On a robot with a rider, an upright 38.1 mm square post carries the dashboard and the emergency stop. This part holds both. Its datum is the middle of the post's inner side face, 41 mm below the post's top; a plug adds 3 mm to that top. A two-bolt clamp grips the post here, with M8 bolts 35 mm fore and aft. The dashboard's back is centred 60 mm out from the face, 21 mm up and 6 mm forward. It looks outward and up at 45°, on a 5 mm plate to which this part is welded. The stop box sits level above the post, 55 mm over the datum, on two M4 screws 24 mm fore and aft and 24 mm in from the face. Hands may push either with 200 N. One goes on each of 40 robots a year, outdoors.

Three faces are needed: one flat on the post, one reaching out to the dashboard and one level above the post. All three fold from a single 5 mm sheet of S235, so only the dashboard's plate is welded on. It is laser-cut, folded and coated after that weld.

The web on the post is 102 mm wide, which takes the two clamp bolts. From its front edge an arm folds outward. The arm's end is cut at 45°, so the tilt comes from the laser and needs no setting at the weld. A push along the robot bends the arm flat: 200 N at 85 mm is 17 N m, on a root 79 mm tall, so 17 / 0.329 = 52 MPa.

The top edge folds the other way, over the post. This shelf is 82 mm wide and has two 4.5 mm holes for the stop box. Its underside clears the plug by 6 mm, so the clamp alone sets the height.

The part in CadQuery (millimetres):

```python
"""Dashboard bracket."""

from math import cos, radians, sin
import cadquery as cq

HALF_TRACK = 935
TUBE = 38.1
HALF_TUBE = TUBE / 2
PLATE = 5
PLATE_R = 5
POST_TOP = 1036
CLEAR = {3: 3.4, 4: 4.5, 5: 5.5, 6: 6.6, 8: 9, 10: 11, 12: 13.5, 16: 16.3}
SHORT_CLAMP_LENGTH = 76
CLAMP_WIDTH = 102
CLAMP_PITCH = 70
DASH_CLAMP_Z = 995
DASH_AT = (-856, -117, 1016)
DASH_TILT = 45
STOP_SCREW_Y = 24
STOP_UP = POST_TOP + 4 - DASH_CLAMP_Z

# The web for the clamp
low, high = -SHORT_CLAMP_LENGTH / 2, STOP_UP
web = (
    cq.Workplane("XY")
    .moveTo(0, (low + high) / 2)
    .rect(CLAMP_WIDTH, high - low)
    .pushPoints([(-CLAMP_PITCH / 2, 0), (CLAMP_PITCH / 2, 0)])
    .circle(CLEAR[8] / 2)
    .extrude(PLATE)
    .edges("|Z and >X and <Y")
    .fillet(8)
)

# The arm at its front edge, that meets the plate behind the tilted unit
edge = -CLAMP_WIDTH / 2
arm_high = high - 4
centre = PLATE_R + PLATE
arm_bend = (
    cq.Workplane("YZ", origin=(edge, 0, 0))
    .moveTo((low + arm_high) / 2, PLATE / 2)
    .rect(arm_high - low, PLATE)
    .revolve(90, (0, centre), (1, centre))
)

span = 24
c, s = cos(radians(DASH_TILT)), sin(radians(DASH_TILT))
up, out = DASH_AT[2] - DASH_CLAMP_Z, DASH_AT[0] + HALF_TRACK - HALF_TUBE
top, bottom = [(up + y * c - PLATE * s, out - y * s - PLATE * c) for y in (span, -span)]
arm = (
    cq.Workplane("YZ", origin=(edge - centre, 0, 0))
    .polyline([(low, centre), (arm_high, centre), top, bottom])
    .close()
    .extrude(PLATE)
)

# The shelf for the stop screws
half = CLAMP_WIDTH / 2 - 10
shelf_length = 40
shelf_bend = (
    cq.Workplane("XZ", origin=(0, STOP_UP, 0))
    .moveTo(0, PLATE / 2)
    .rect(2 * half, PLATE)
    .revolve(90, (0, -PLATE_R), (-1, -PLATE_R))
)
shelf = (
    cq.Workplane("XZ", origin=(0, STOP_UP + PLATE_R, -PLATE_R))
    .moveTo(0, -shelf_length / 2)
    .rect(2 * half, shelf_length)
    .pushPoints([(-STOP_SCREW_Y, -HALF_TUBE), (STOP_SCREW_Y, -HALF_TUBE)])
    .circle(CLEAR[4] / 2)
    .extrude(-PLATE)
    .edges("|Y and <Z")
    .fillet(8)
)

result = web.union(arm_bend).union(arm).union(shelf_bend).union(shelf)
```
